We need a seal between a robot's connector box and the flat panel that closes it. Measure from the middle of the panel, which is of steel, 280 wide, 170 high and 4 thick (all in mm).

The box offers two kinds of rim. Along top and bottom there are flat lips, from 61 to 81 above and below the middle; beyond 81 they curve away. At the sides there is only the edge of a 2 mm sheet, flush with the panel's ends at ±140. Four M5 screws pass through at (±122, ±70.5) and draw the panel up until 1 mm is left between it and the rim.

Plugs and nuts behind the panel fill ±116 by ±60. The air carries oil mist and welding dust. Dealers open the box now and then, so the seal should come away whole. 300 a year.

Oil mist points to NBR. A flat ring cut from sheet suits the flat rim and needs no mould.

The panel gets as close as 1 mm only near its screws, so a solid sheet, 1.2 mm thick and squeezed by 17% there, would not seal midway along top and bottom: solid NBR takes at least 0.7 MPa, or 13 N per mm of lip, which would bow the panel by about 6 mm between screws 244 mm apart, and there is only 0.2 mm of squeeze to lose. The sheet is therefore soft closed-cell NBR sponge, 2 mm thick, which the screws squeeze by half. It is too soft to stop them, so they are turned until the sponge that shows at the panel's ends is 1 mm thick, and thread locker holds them there. At about 0.05 MPa the panel then bows by roughly 0.5 mm, which leaves the sponge squeezed by a quarter midway. Cut it by knife, not by laser, because such sponge often contains PVC, which gives off acid fumes when burnt. The outline is 280 × 162 mm: it covers the full width, but stops at 81 mm above and below the middle, where the lips begin to curve.

The window is 262 × 126 mm, which clears the plugs and nuts. That leaves bands 18 mm wide on the lips, with 4.7 mm of rubber between each 5.5 mm screw hole and the window. At the sides the band is 9 mm wide, although only 2 mm of edge bears on it. The extra width keeps the ring in one piece when it is handled.

CAD program (CadQuery, mm):

```python
"""Panel gasket."""

import cadquery as cq

CLEARANCE = {3: 3.4, 4: 4.5, 5: 5.5, 6: 6.6, 8: 9, 10: 11, 12: 13.5, 16: 18}  # ISO 273


def corners(a, b):
    return [(a / 2, b / 2), (-a / 2, b / 2), (-a / 2, -b / 2), (a / 2, -b / 2)]


BOX_W = 280
BOX_LOW = 8
BOX_TOP = 178
GASKET_T = 1

BOX_H = BOX_TOP - BOX_LOW
PANEL_SCREWS = corners(BOX_W - 36, BOX_H - 29)

window = (
    cq.Workplane("XY")
    .rect(BOX_W - 2 * 9, BOX_H - 2 * 22)
    .extrude(2 * GASKET_T)
    .edges("|Z")
    .fillet(4)
)

# Soft closed-cell NBR sponge, drawn free: the screws squeeze it by half, to GASKET_T
result = (
    cq.Workplane("XY")
    .rect(BOX_W, BOX_H - 2 * 4)
    .extrude(2 * GASKET_T)
    .edges("|Z")
    .fillet(1)
    .faces(">Z")
    .workplane(origin=(0, 0, 0))
    .pushPoints(PANEL_SCREWS)
    .hole(CLEARANCE[5])
    .cut(window)
)
```
